Please design the intermediate gear of a turn counter, 2,000 a year. The counter sits in a closed valve actuator and reduces 22 turns of the output shaft to 296° of a camshaft, in two equal stages of 88/17.

The gear turns on a fixed shoulder screw, 4 mm thick and 10 mm long between its seat and its head. Take that seat as zero height. Input and output share one axis, 31.5 mm from the screw:

- Input: a stainless pinion with 17 teeth of module 0.6, from −4 to +5 mm.
- Output: a PA6 wheel with 88 teeth of module 0.6, from +5 to +8 mm, which turns separately above the pinion.

The input makes 10 rpm. The load is only friction and the push of two small switch levers. Nobody will oil this gear after assembly.

The gear takes motion from a small pinion and hands it on through another, so it is an 88-tooth wheel and a 17-tooth pinion in one piece. Both have module 0.6, and (88 + 17) × 0.3 = 31.5 mm suits both meshes.

Acetal slides dry on steel and also runs well against PA6, so nothing needs oil. Injection moulding forms both sets of teeth at once and fixes them to each other. The wheel lies at the foot with the pinion above it, so the piece leaves the mould in a straight pull.

The wheel is 3 mm thick. It meets the steel pinion and stays 2 mm below the output wheel. The small teeth continue to 9.6 mm, past the output wheel's top at 8 mm, and leave 0.4 mm of float under the screw's head.

The bore narrows from 4.4 to 4.2 mm, which frees the mould's core and keeps it loose on the 4 mm screw. Each tooth is 0.12 mm thinner than nominal, for backlash.

The model, in CadQuery:

```python
"""Lay gear."""

from math import acos, cos, degrees, pi, radians, sin, tan
import cadquery as cq

COUNT_M = 0.6
COUNT_PINION = 17
COUNT_WHEEL = 88
COUNT_T = 3
COUNT_LASH = 0.12


def polar(r, angle):
    return r * cos(radians(angle)), r * sin(radians(angle))


def toothed(module, teeth, backlash):
    """Outline of a 20 degree involute gear, a tooth on +X."""
    pitch, step = module * teeth / 2, 360 / teeth
    base, root, tip = pitch * cos(radians(20)), pitch - 1.25 * module, pitch + module

    def involute(r):
        return tan(acos(base / r)) - acos(base / r)

    def flank(r, side, turn=0):
        return polar(r, turn + side * degrees((pi * module / 2 - backlash) / (2 * pitch) + involute(pitch) - involute(max(r, base))))

    start = max(base, root)
    radii = [start + (tip - start) * share for share in (0, 0.15, 0.5, 1)]
    outline = cq.Workplane("XY").moveTo(*flank(root, -1))
    for k in range(teeth):
        turn = k * step
        if root < base:
            outline = outline.lineTo(*flank(base, -1, turn))
        outline = (
            outline.spline([flank(r, -1, turn) for r in radii[1:]], includeCurrent=True)
            .threePointArc(polar(tip, turn), flank(tip, 1, turn))
            .spline([flank(r, 1, turn) for r in radii[-2::-1]], includeCurrent=True)
        )
        if root < base:
            outline = outline.lineTo(*flank(root, 1, turn))
        outline = outline.threePointArc(polar(root, turn + step / 2), flank(root, -1, turn + step))
    return outline.close()


wheel = toothed(COUNT_M, COUNT_WHEEL, COUNT_LASH).extrude(COUNT_T)
pinion = toothed(COUNT_M, COUNT_PINION, COUNT_LASH).extrude(9.6)
bore = (
    cq.Workplane("XZ")
    .polyline([(0, 0), (2.19, 0), (2.1, 9.6), (0, 9.6)])
    .close()
    .revolve(360, (0, 0, 0), (0, 1, 0))
)

result = wheel.union(pinion).cut(bore)
```
